A medicine cabinet has two doors that meet in the middle, and nothing behind their top edges. This part gives the doors something to shut against. Heights are from the floor.

- The roof is 1.5 mm aluminium sheet, underside at 1,458.5 mm. The part hangs from it.
- The doors are trays 30 mm deep, with their top edges at 1,432 mm. The part's front face touches the backs of the trays.
- The end walls' inner faces are 637 mm apart. Roof and part are lowered as one unit: the roof goes over the walls and the part between them.
- Someone leaning on the doors pushes with 200 N at the middle of the opening. The part may give by 1 mm at most.
- Goods are loaded below it, so it should take little height and depth.
- It is seen whenever the doors are open.
- One for each cabinet, 50 cabinets a year.

The part is a straight beam under a thin aluminium roof, so I take aluminium tube that can be welded to the sheet. A 25 × 40 mm tube with a 2 mm wall, sawn to length, needs no further work.

It stands with the 40 mm side upright. The first 26.5 mm only bridge the height from the roof down to the doors' top edges. The rest, 13.5 mm, is the strip that the doors shut against.

The push bends it across its 25 mm depth, where the stiffness is 24,300 mm⁴. If its ends were held, 200 N in the middle of 620 mm would bend it by about 0.6 mm. But its ends are free, and only the roof holds it. The doors push 26.5 to 40 mm below the sheet, so they also twist the tube with 5.3 to 8 N m, and the sum leaves out how far the 1.5 mm sheet yields to that. The limit of 1 mm is therefore not yet shown to be met. Before more roofs are welded, the first one, riveted to its cabinet, gets 200 N on the middle of the tube's front face, at its lower edge, where the push twists it most, and the give is measured there. If it is over 1 mm, an angle behind each end of the tube, riveted to tube and end wall once the roof is on, must hold the ends.

A length of 620 mm leaves 8.5 mm at each end, so the roof goes down without scraping the walls. The closed section has no edge for a sleeve to catch on.

CAD program (CadQuery, mm):

```python
"""Door header."""

import cadquery as cq

RAIL = (40, 25)
TUBE_WALL = 2
HEADER_L = 620


def box_tube(width, height, length):
    """Along y, lying on z = 0."""
    return (
        cq.Workplane("XZ", origin=(0, 0, height / 2))
        .rect(width, height)
        .rect(width - 2 * TUBE_WALL, height - 2 * TUBE_WALL)
        .extrude(length / 2, both=True)
    )


def make_door_header():
    return box_tube(*RAIL[::-1], HEADER_L)


result = make_door_header()
```
